- Drives the spindle of a coil winder from a chain, at a third of the speed of a 19-tooth sprocket below.
- Datum: a shoulder on the spindle; distances count back from it.
- Spindle seat: 71.97 mm, with two opposite keys 20 x 12 x 70 mm, their middle at 40 mm, standing 4.5 mm out of the shaft.
- Chain: duplex 12B-2, pitch 19.05 mm, rollers 12.07 mm, inner width 11.68 mm, rows 19.46 mm apart, middle at 60 mm.
- Torque: up to 1,800 N m, when the brake holds the coil; up to 80 r/min, both ways.
- Assembly: the sprocket hangs on a strap inside the headstock while the spindle is pushed through it from the front. It must then stay against the shoulder.
- Room: 190 mm around the axis, and back to 135 mm.
- Chain oil drips on it. Yearly need: 40.

A 3:1 step from 19 teeth needs 57, which gives a pitch circle of 345.8 mm. At 1,800 N m the chain pulls 1,800 / 0.173 = 10.4 kN.
- The blank is turned from C45, then the teeth are milled. They are 10.8 mm wide, to enter the chain's 11.68 mm, and taper toward the tips.
- The keys carry 1,800 / 0.036 = 50 kN together. Two of them, each bearing over about 50 x 4.5 mm, see some 110 MPa; one alone would see twice that.
- The 120 mm hub is 80 mm long to cover the keys. It stands out in front of the toothed disc, where an M10 set screw reaches a key and holds the sprocket against the shoulder.
- The bore is 72 mm, 0.03 mm over the seat, so the spindle slides through.
- Six 60 mm holes take about 4 kg out of the disc. The strap passes through one and leaves the bore free.

The model, in build123d:

```python
"""Spindle sprocket. z = 0 is its back face, 80 mm behind the spindle's shoulder; z runs forward, and the hub meets the shoulder at z = 80."""

from functools import cache
from math import acos, atan2, cos, degrees, dist, hypot, radians, sin, sqrt
from build123d import *

AXIS_Z = 1000
SIDES = (-1, 1)
TWO_KEYS = (0, 180)
GEARBOX_Z = 630
MODULE = 3
HIGH_TEETH = (36, 36)
FINAL_TEETH = (20, 60)
INPUT_Y = 130
LAY_Y = INPUT_Y - MODULE * sum(HIGH_TEETH) / 2
OUTPUT_Y = LAY_Y - MODULE * sum(FINAL_TEETH) / 2
CHAIN_PITCH = 19.05
ROLLER_D = 12.07
CHAIN_ROWS = 19.46
CHAIN_PLATE_H = 16
TOOTH_W = 10.8
SPROCKET_TEETH, CHAIN_LINKS = (19, 57), 82
CHAIN_SETBACK = 20  # from a sprocket's back face to the middle of the chain
CHAIN_WHEEL_L = 80
CHAIN_WHEEL_HUB_D = 120
CHAIN_WHEEL_BORE = 72
CHAIN_WHEEL_SCREW = 60
WEB_HOLE_D, WEB_HOLES = 60, (220, 6, 30)  # circle, count, first angle
TOOTH_H, TOOTH_RELIEF, SEAT_PLAY = 6.5, 2, 0.15
IDLER_TEETH = 15
IDLER_Y = -130
IDLER_Z = 775
WAYS = {"+x": Plane.YZ, "-x": Plane((0, 0, 0), (0, -1, 0), (-1, 0, 0)), "+y": Plane((0, 0, 0), (-1, 0, 0), (0, 1, 0)),
        "-y": Plane.XZ, "+z": Plane.XY, "-z": Plane((0, 0, 0), (1, 0, 0), (0, 0, -1))}
HANGING = (Align.CENTER, Align.CENTER, Align.MAX)


def at(way, x=0, y=0, z=0, turn=0):
    """A place whose Z axis points that way; on an upright face its Y axis points up."""
    return Pos(x, y, z) * WAYS[way].location * Rot(0, 0, turn)


def radial(r, z, angle=0):
    """A place on a round piece that looks outward, its X axis along the piece."""
    return Rot(0, 0, angle) * Plane((r, 0, z), (0, 0, 1), (1, 0, 0)).location


def polar(r, angle, centre=(0, 0)):
    return centre[0] + r * cos(radians(angle)), centre[1] + r * sin(radians(angle))


def bolt_circle(d, count, start=0):
    return [polar(d / 2, start + k * 360 / count) for k in range(count)]


def spread(place, points, z=0):
    return [place * Pos(u, v, z) for u, v in points]


KEY = {16: (5, 5, 3, 2.3, 0.3), 20: (6, 6, 3.5, 2.8, 0.3), 28: (8, 7, 4, 3.3, 0.3), 30: (8, 7, 4, 3.3, 0.3), 40: (12, 8, 5, 3.3, 0.5), 50: (14, 9, 5.5, 3.8, 0.5),
       72: (20, 12, 7.5, 4.9, 0.5), 80: (22, 14, 9, 5.4, 0.5)}  # DIN 6885 by shaft: width, height, depth in shaft, in hub; then the cutter's corner radius


def drill(places, d, depth):
    with Locations(*places):
        Cylinder(d / 2, depth, align=HANGING, mode=Mode.SUBTRACT)


def outline(points, plane=Plane.XY):
    with BuildSketch(plane) as sketch:
        with BuildLine():
            Polyline(*points, close=True)
        make_face()
    return sketch.sketch


def half_section(*points):
    """A turned shape by its (radius, z) corners."""
    return outline(points, Plane.XZ)


def lands(start, *steps, edge=1, corner=0):
    """A turned shape from z = start, one (diameter, z of its end) a step. edge chamfers both ends and corner the shoulders, unless a step gives its own chamfer."""
    radii, zs, points = [0, *(step[0] / 2 for step in steps), 0], [start, *(step[1] for step in steps)], []
    for k, (d, _, *own) in enumerate(steps):
        for z, beside, inward in ((zs[k], radii[k], 1), (zs[k + 1], radii[k + 2], -1)):
            size = min(own[0] if own else corner if beside else edge, d / 2 - beside)
            points += [(d / 2 - size, z), (d / 2, z + inward * size)][::inward] if size > 0 else [(d / 2, z)]
    return half_section((0, start), *dict.fromkeys((round(r, 6), round(z, 6)) for r, z in points), (0, zs[-1]))


def turned(start, *steps, edge=1, mode=Mode.ADD):
    revolve(lands(start, *steps, edge=edge, corner=0.5), mode=mode)


def lead_in(places, d, size=1):
    with Locations(*places):
        Cone(d / 2, d / 2 + size, size, align=HANGING, mode=Mode.SUBTRACT)


def bore_through(d, z0, z1, edge=1):
    drill([(0, 0, z1)], d, z1 - z0)
    lead_in([at("-z", z=z0), at("+z", z=z1)], d, edge)


def keyway(d, z0, z1, angles=(0,)):
    with Locations(*[radial(d / 2 + KEY[d][3], (z0 + z1) / 2, angle) for angle in angles]):
        Box(z1 - z0, KEY[d][0], d / 2, align=HANGING, mode=Mode.SUBTRACT)


def sprocket_r(teeth):
    return CHAIN_PITCH / 2 / sin(radians(180 / teeth))


def chord_r(teeth):
    return sprocket_r(teeth) * cos(radians(180 / teeth))


def sprocket_outline(teeth, gap_angle, z):
    """Roller seats, and flanks struck from the next roller's centre; one gap lies at gap_angle."""
    seat_r, height, step = ROLLER_D / 2 + SEAT_PLAY, TOOTH_H + 0.5, 360 / teeth
    flank_r = CHAIN_PITCH - seat_r
    flank = [(chord_r(teeth) + t, sqrt(flank_r ** 2 - t * t) - CHAIN_PITCH / 2) for t in (0, height / 2, height)]
    flank = [(hypot(u, v), degrees(atan2(v, u))) for u, v in flank]
    edges = []
    for k in range(teeth):
        middle = gap_angle + (k + 0.5) * step
        rising, falling = ([polar(r, middle + s * a) for r, a in flank] for s in (-1, 1))
        seat = polar(sprocket_r(teeth) - seat_r, middle + step / 2), polar(flank[0][0], middle + step - flank[0][1])
        edges += [Edge.make_three_point_arc(*rising), Edge.make_three_point_arc(rising[-1], polar(flank[-1][0], middle), falling[-1]),
                  Edge.make_three_point_arc(*falling[::-1]), Edge.make_three_point_arc(falling[0], *seat)]
    return Pos(0, 0, z) * Face(Wire(edges))


@cache
def chain_run():
    """The chain's pins about the spindle's axis, and the angle of a seated roller on the drive sprocket, the spindle's sprocket and the idler."""
    # Centre, teeth and sense of the wrap; the idler lies outside the loop
    wheels = [((OUTPUT_Y, GEARBOX_Z - AXIS_Z), SPROCKET_TEETH[0], 1), ((0, 0), SPROCKET_TEETH[1], 1), ((IDLER_Y, IDLER_Z - AXIS_Z), IDLER_TEETH, -1)]
    circles = [(centre, sense * sprocket_r(teeth)) for centre, teeth, sense in wheels]
    leaves, strands = [], []
    for (a, a_r), (b, b_r) in zip(circles, circles[1:] + circles[:1]):
        leaves.append(degrees(atan2(b[1] - a[1], b[0] - a[0]) - acos((a_r - b_r) / dist(a, b))))
        strands.append((polar(a_r, leaves[-1], a), polar(b_r, leaves[-1], b)))
    wraps = [teeth * (sense * (leaves[k] - leaves[k - 1]) % 360) / 360 for k, (_, teeth, sense) in enumerate(wheels)]
    links_a_mm = (CHAIN_LINKS - sum(wraps)) / sum(dist(*strand) for strand in strands)
    pins, seated, start = [], [], 0
    for k, ((centre, teeth, sense), (a, b)) in enumerate(zip(wheels, strands)):
        meets, step, free = leaves[k - 1] + 90 - 90 * sense, sense * 360 / teeth, dist(a, b) * links_a_mm
        seated.append(meets - start * step)
        for along in (link - start for link in range(CHAIN_LINKS) if 0 <= link - start < wraps[k] + free):
            share = (along - wraps[k]) / free
            pins.append(polar(sprocket_r(teeth), meets + along * step, centre) if share <= 0 else tuple(u + (v - u) * share for u, v in zip(a, b)))
        start += wraps[k] + free
    return pins, *seated


def sprocket_rim(teeth):
    """The (radius, z) corners of two rows of teeth, their sides relieved toward the tips."""
    tip_r, shroud_r = round(chord_r(teeth) + TOOTH_H, 1), int(chord_r(teeth) - CHAIN_PLATE_H / 2 - 1)
    side = [(shroud_r, TOOTH_W / 2), (tip_r - TOOTH_H, TOOTH_W / 2), (tip_r, TOOTH_W / 2 - TOOTH_RELIEF)]
    return [(r, CHAIN_SETBACK + row * CHAIN_ROWS / 2 + s * half) for row in SIDES for s in SIDES for r, half in side[::-s]]


def sprocket_blank(teeth, hub_d, length, bore):
    rim = sprocket_rim(teeth)
    with BuildPart() as blank:
        revolve(half_section((0, rim[0][1]), *rim, (0, rim[-1][1])))
        turned(0, (hub_d, length))
        bore_through(bore, 0, length)
    return blank.part


def sprocket(teeth, gap_angle, hub_d, length, bore):
    add(sprocket_blank(teeth, hub_d, length, bore))
    extrude(sprocket_outline(teeth, gap_angle, 0), length, dir=(0, 0, 1), mode=Mode.INTERSECT)


with BuildPart() as wheel:
    sprocket(SPROCKET_TEETH[1], chain_run()[2], CHAIN_WHEEL_HUB_D, CHAIN_WHEEL_L, CHAIN_WHEEL_BORE)
    keyway(CHAIN_WHEEL_BORE, 0, CHAIN_WHEEL_L, TWO_KEYS)
    drill(spread(Pos(), bolt_circle(*WEB_HOLES), CHAIN_WHEEL_L), WEB_HOLE_D, CHAIN_WHEEL_L)
    drill([radial(CHAIN_WHEEL_HUB_D / 2, CHAIN_WHEEL_SCREW)], 10, CHAIN_WHEEL_HUB_D / 2)  # M10 set screw on the key

result = wheel.part
```
